Spilled samples must not run into our centrifuge's motor, yet the chamber's air has to leave past it. This cover sits on the motor and sways with it. Measure from the motor's top face at the spindle.

- Motor: 66 mm across at the top, 90 mm from 18 down. M3 threads at radius 28, at 30, 150 and 270°.
- Speed sensor on top: 4 mm square, 2.5 high, at radius 19. Magnets in the rotor pass 4 mm above it.
- Shaft: 15 mm. Round it the rotor's hub ends in a skirt, radius 15 to 23, 6.5 up, open to 11 up inside.
- Carriers: hanging, their lower inner edges are at radius 43, 3 down, and radius 55, 15 down. They swing outward.
- Bowl: a collar, radius 53 to 60, rises round its floor opening to 43 down.

The motor runs warm. Wiped with 70% ethanol. 2,000 a year.

The cover slopes from the shaft out to a brim 151 mm across, whose edge is 45 mm down. That is 2 mm below the top of the bowl's collar and well outside it, so drips fall into the bowl. Air turns up under the brim and over the collar, through a gap of more than 6 mm, which also allows for sway.

At the shaft a lip rises nearly 2 mm inside the hub's skirt, so liquid running off the hub lands outside the lip. Over the sensor the 2 mm wall is raised to leave 0.5 mm below it and 1.5 mm to the magnets. A flat ring round that rests on the motor and takes the three M3 screws. Further out the wall drops steeply, about 4 mm clear of the hanging carriers.

It is injection moulded in flame-retardant PC-ABS, which stands a warm motor better than ABS. Every steep part leans, to leave the mould.

The part in build123d (millimetres):

```python
"""Motor cover. Stands on the motor's top; the chamber's air leaves under its brim."""

from math import cos, radians, sin
from build123d import *

CLEAR = {2: 2.4, 3: 3.4, 4: 4.5, 5: 5.5, 6: 6.6}
COVER_T = 2
COVER_SCREW_R = 28
COVER = [(11.5, 8), (13, 4, 1.5), (22.3, 4, 1.5), (24, 1, 1.5), (36, 1), (42, -14, 2), (47.5, -15, 2), (59, -35, 6), (74, -39, 2), (74.5, -45)]  # mid-wall
MOUNT_ANGLES = (30, 150, 270)
CUT = Mode.SUBTRACT


def around(r, angles, centre=(0, 0)):
    return [(centre[0] + r * cos(radians(a)), centre[1] + r * sin(radians(a))) for a in angles]


def outline(*corners):
    """A face through corners (x, y) or (x, y, radius)."""
    with BuildSketch() as sketch:
        with BuildLine():
            Polyline(*[c[:2] for c in corners], close=True)
        make_face()
        for x, y, r in (c for c in corners if len(c) == 3):
            fillet(sketch.vertices().sort_by_distance((x, y, 0))[0], r)
    face = sketch.face()
    return face if face.normal_at().Z > 0 else -face


def strip(t, *line):
    """The section of a wall t thick about its middle line; bends have an inside radius of t, unless a corner gives its middle radius."""
    points = [Vector(*c[:2]) for c in line]
    normals = [(b - a).normalized().rotate(Axis.Z, 90) for a, b in zip(points, points[1:])]
    faces = {-1: [], 1: []}
    for corner, point, a, b in zip(line, points, [normals[0], *normals], [*normals, normals[-1]]):
        for side, face in faces.items():
            p = point + (a + b) * (side * t / 2 / (1 + a.dot(b)))
            radius = (corner[2] if len(corner) == 3 else 1.5 * t) - side * t / 2 * (1 if a.cross(b).Z > 0 else -1)
            face.append((p.X, p.Y) if a is b else (p.X, p.Y, radius))
    return outline(*faces[-1], *faces[1][::-1])


with BuildPart() as cover:
    with BuildSketch(Plane.XZ):
        add(strip(COVER_T, *COVER))
    revolve()
    with Locations(*around(COVER_SCREW_R, MOUNT_ANGLES)):
        Cylinder(CLEAR[3] / 2, 3 * COVER_T, mode=CUT)

result = cover.part
```
